Inside the cap of a small hydraulic damper, a chromed steel rod 7.96 mm thick slides at up to 0.2 m/s, always in oil, and this part keeps it central so that the seal behind isn't worn to one side. Friction in the damper's end joints, at its full 8 kN, can press the rod sideways here with about 500 N. The cap has a 14 mm bore, 10 mm deep from its inner face, whose far end is taken by a seal 4 mm high, and the piston comes within 2.2 mm of that inner face; the yearly need is 1,200.

Hard chrome under side load, in oil, wants a bearing metal that survives the moments when the film breaks down, so I use phosphor bronze. It is a plain bush, turned from bar.

The bore is turned to 8.015 mm, so that it comes to 8.0 mm once pressed in, and leaves the rod 0.04 mm to run in and let oil through to the seal. The press fit, 0.05 mm in an aluminium cap about 23 mm across here, closes the bore by about 0.015 mm, so one turned to 8.0 mm would leave only 0.025 mm; the seal goes in first, so it can't be reamed in place. The length is 5.5 mm: it ends level with the cap's inner face, clear of the piston, and leaves the seal 0.5 mm of end play. Between the chamfers 4.7 mm of bore bears, so 500 N gives 500 / (8 × 4.7) = 13 MPa, which bronze carries easily.

The outside is 14.05 mm, a press fit that needs no other fastening. A 0.4 mm chamfer leads that end into the cap, and the same on both ends of the bore keeps a sharp edge off the chrome.

The model, in build123d:

```python
"""Rod guide."""

from build123d import *

ROD_D = 8
GUIDE_L = 5.5
ROD_SEAL_OD = 14
LEAD_IN = 0.4
TIGHT = 0.05  # put on the shaft: a press fit
BORE_D = ROD_D + 0.015  # the press fit closes it to ROD_D


def bar(d, z0, z1, mode=Mode.ADD):
    with Locations((0, 0, (z0 + z1) / 2)):
        Cylinder(d / 2, abs(z1 - z0), mode=mode)


def bore(d, z0, z1):
    bar(d, z0, z1, Mode.SUBTRACT)


def rims(*circles):
    """The round edges about z that have these diameters and heights."""
    return [e for e in edges().filter_by(GeomType.CIRCLE) for d, z in circles
            if abs(2 * e.radius - d) < 0.005 and (e.arc_center - Vector(0, 0, z)).length < 0.005]


with BuildPart() as guide:
    bar(ROD_SEAL_OD + TIGHT, 0, GUIDE_L)
    bore(BORE_D, 0, GUIDE_L)
    chamfer(rims((ROD_SEAL_OD + TIGHT, GUIDE_L), (BORE_D, 0), (BORE_D, GUIDE_L)), LEAD_IN)

result = guide.part
```
